Design the free-running wheel that carries the track of a toy tank; one design serves as road wheel and as rear idler. 80,000 a year.

Datum: the wheel's axis and the track's middle plane. The track's links have a 14.4 mm pitch, and their hinges run at 18.8 mm from the axis. The links' inner faces lie on the hinge line. Behind each hinge is a slot 2.7 mm long, and guide eyes 15.4 mm apart hang 3 mm inward of the hinges.

The wheel is fixed on a plain 2 mm steel axle that turns in brackets. The axle's outer end lies 3 mm inboard of the middle plane, and the nearest bracket face 11.1 mm inboard; leave 0.5 mm there. The next wheel's teeth allow a radius of 20 mm.

The track pulls with up to 8.5 N at stall, and turns the wheel at up to 230 rpm when running. A child presses the wheel on by hand, below 40 N. Our moulds have no slides.

Hinges at 18.8 mm with a 14.4 mm pitch put eight links round the wheel. Their flats then lie 17.4 mm from the axis, so the rim gets a radius of 17.3 mm. Eight ribs, 2 mm high, enter the slots and turn the wheel with the track. The rim is 14 mm wide, leaving 0.7 mm to the eyes on each side, and the ribs' ends are chamfered so that an eye slides off them.

The wheel is moulded in ABS with 1.2 mm walls. Eight ribbed spokes join the rim to a dished middle with the hub. The rim tapers both ways from its middle, where the mould parts.

The boss reaches 10.6 mm inboard, which leaves the 0.5 mm. Its bore is blind. Most of it clears the axle at 2.08 mm and guides it; only the last 2 mm grips, with three flats that pinch by 0.05 mm. That keeps the push to an estimated 35 N, to be tested, and spares the ABS boss from cracking.

CAD program (CadQuery, mm):

```python
"""Wheel. Its axis is z, the track's middle plane is z = 0, and the outer side looks up, so that inboard is -z."""

import math
import cadquery as cq

DRAFT = 0.6                                   # degrees, on the deep walls of the mouldings
SLOPE = math.tan(math.radians(DRAFT))
RIBS = 8
RIM_D, RIM_W, WHEEL_WALL = 34.6, 14, 1.2
RIM_DRAFT = 1
RIB_H, RIB_FOOT, RIB_TIP, RIB_BLEND = 2, 2.2, 0.8, 0.9    # the tips stand 0.5 past the track's pitch line
RIB_LEAD, RIB_LEAD_H = 1, 1.5                 # chamfer of a rib's ends, along the axis and down from its tip
FLANGE_D, SPOKE_W, SPOKE_RIB = 29, 3, 1
DISH_D, DISH_DEPTH, DISH_LIP, LIP_ROUND = 15, 2.4, 0.6, 0.4
WALL_BLEND, ROOT_BLEND = WHEEL_WALL / 2, 0.5  # radii of the corners between walls, and at the roots of the spokes' ribs
HUB_D, HUB_BORE, HUB_TOP = 6.6, 4.2, 7.3
RIB_AT_RIM, RIB_AT_HUB, RIB_AT_DISH = 6, 2.6, 0.1         # heights of the spokes' ribs
WHEEL_BOSS_D, WHEEL_BOSS_L = 5, 10.6
WHEEL_GRIP_L, WHEEL_FLOOR = 2, 3              # only a short seat at the bore's floor grips the axle: about 35 N by hand
LEAD_IN = 0.3
AXLE_D = 2
AXLE_PLAY = 0.04                              # on the diameter, between the seat's three flats; the guiding bore clears the axle by twice as much
WHEEL_GRIP = 0.05


def axle_seat(grip, length):
    """A bore with three flats, which give at a hand's force"""
    flats = cq.Workplane("XY").polygon(3, (AXLE_D - grip) / math.cos(math.pi / 3)).extrude(length)
    return cq.Workplane("XY").circle((AXLE_D + AXLE_PLAY) / 2).extrude(length).intersect(flats)


def spoked_wheel(boss_d, boss_l):
    """Rim, ribs, spokes, dish and hub; the inner boss is still solid."""
    r, half, wall, dish = RIM_D / 2, RIM_W / 2, WHEEL_WALL, DISH_D / 2
    lean, floor = half * math.tan(math.radians(RIM_DRAFT)), -DISH_DEPTH - WHEEL_WALL
    outline = [(0, -boss_l), (boss_d / 2 - SLOPE * boss_l, -boss_l), (boss_d / 2, floor, WALL_BLEND), (dish - 0.2, floor, WALL_BLEND + wall), (dish, -wall, WALL_BLEND),
               (r - wall - lean, -wall, WALL_BLEND), (r - wall, -half), (r - lean, -half), (r, 0), (r - lean, half), (r - wall, half), (r - wall - lean, 0, WALL_BLEND),
               (dish + DISH_LIP / 2, 0, WALL_BLEND), (dish - DISH_LIP / 2, DISH_LIP, LIP_ROUND), (dish - wall + 0.2, DISH_LIP, LIP_ROUND),
               (dish - wall, -DISH_DEPTH, WALL_BLEND), (HUB_D / 2 + SLOPE * (HUB_TOP + DISH_DEPTH), -DISH_DEPTH, WALL_BLEND),
               (HUB_D / 2, HUB_TOP), (HUB_BORE / 2, HUB_TOP), (HUB_BORE / 2 - SLOPE * HUB_TOP, floor + wall + 0.4, WALL_BLEND), (0, floor + wall + 0.4)]
    profile = cq.Sketch().polygon([corner[:2] for corner in outline + outline[:1]])    # a corner's third figure is its radius
    for x, z, radius in (corner for corner in outline if len(corner) == 3):
        profile.reset().vertices(cq.selectors.NearestToPointSelector((x, z, 0))).fillet(radius)
    profile.reset()
    wheel = cq.Workplane("XZ").placeSketch(profile).revolve(360, (0, 0, 0), (0, 1, 0))

    for start, inner, high in ((0, HUB_D / 2 - 0.5, RIB_AT_HUB), (360 / RIBS, dish - wall / 2, RIB_AT_DISH)):   # four spoke ribs reach the hub, four the dish
        heel = [(inner, -wall / 2)] if start else [(inner, floor + wall / 2), (dish - wall, floor + wall / 2), (dish - wall / 2, -wall / 2)]
        side = (
            cq.Workplane("XZ").workplane(offset=-SPOKE_W)
            .polyline(heel + [(r - wall / 2, -wall / 2), (r - wall / 2, RIB_AT_RIM), (inner, high)]).close()
            .extrude(2 * SPOKE_W)
        )
        blade = (
            cq.Workplane("YZ")
            .polyline([(-SPOKE_RIB / 2 - lean, floor + wall / 2), (SPOKE_RIB / 2 + lean, floor + wall / 2),
                       (SPOKE_RIB / 2 - lean / 2, half), (lean / 2 - SPOKE_RIB / 2, half)]).close()
            .extrude(r)
            .intersect(side)
        )
        for i in range(RIBS // 2):
            wheel = wheel.union(blade.rotate((0, 0, 0), (0, 0, 1), start + i * 720 / RIBS))
    wheel = (
        wheel.faces("%PLANE").filter(lambda f: abs(f.normalAt().z) < 0.1)
        .edges().filter(lambda e: e.geomType() != "LINE" or e.Center().z < 1)     # the flanks' roots, without their top edges
        .fillet(ROOT_BLEND)
    )

    windows = (                                                       # windows between the spokes
        cq.Sketch()
        .circle(FLANGE_D / 2)
        .circle(dish + WALL_BLEND, mode="s")
        .parray(r / 2, 0, 360, RIBS)
        .rect(r, SPOKE_W, mode="s")
        .reset()
        .vertices()
        .fillet(WALL_BLEND)
        .reset()
    )
    wheel = wheel.cut(cq.Workplane("XY").placeSketch(windows).extrude(-wall))

    # driving ribs across the rim, chamfered at both ends
    foot, sunk, tip = r - wall / 2, r - 0.25, r + RIB_H
    edge = [(foot, RIB_FOOT), (sunk, RIB_FOOT), (sunk, RIB_TIP / 2 + (RIB_FOOT - RIB_TIP) / 2 * (tip - sunk) / RIB_H), (tip, RIB_TIP / 2)]
    corners = [(x, -y) for x, y in edge] + edge[::-1]
    section = cq.Sketch().polygon(corners + corners[:1]).vertices(">>Y[-2] or <<Y[-2]").fillet(RIB_BLEND).reset()
    ends = (
        cq.Workplane("XZ").workplane(offset=-2 * RIB_FOOT)
        .polyline([(foot, -half), (tip - RIB_LEAD_H, -half), (tip, RIB_LEAD - half), (tip, half - RIB_LEAD), (tip - RIB_LEAD_H, half), (foot, half)]).close()
        .extrude(4 * RIB_FOOT)
    )
    rib = cq.Workplane("XY").placeSketch(section).extrude(half, taper=DRAFT)
    rib = rib.union(rib.mirror("XY")).intersect(ends)
    for i in range(RIBS):
        wheel = wheel.union(rib.rotate((0, 0, 0), (0, 0, 1), i * 360 / RIBS))
    return wheel


blank, seat = spoked_wheel(WHEEL_BOSS_D, WHEEL_BOSS_L), axle_seat(WHEEL_GRIP, WHEEL_GRIP_L + LEAD_IN)
guide, step = AXLE_D / 2 + AXLE_PLAY, -WHEEL_FLOOR - WHEEL_GRIP_L
bore = (                                                          # blind bore: it guides the axle into its seat
    cq.Workplane("XZ")
    .polyline([(0, -WHEEL_BOSS_L), (guide + LEAD_IN, -WHEEL_BOSS_L), (guide, LEAD_IN - WHEEL_BOSS_L), (guide, step - LEAD_IN),
               (guide - LEAD_IN / 2, step), (0, step)]).close()
    .revolve(360, (0, 0, 0), (0, 1, 0))
)

result = blank.cut(bore).cut(seat.translate((0, 0, step - LEAD_IN)))
```
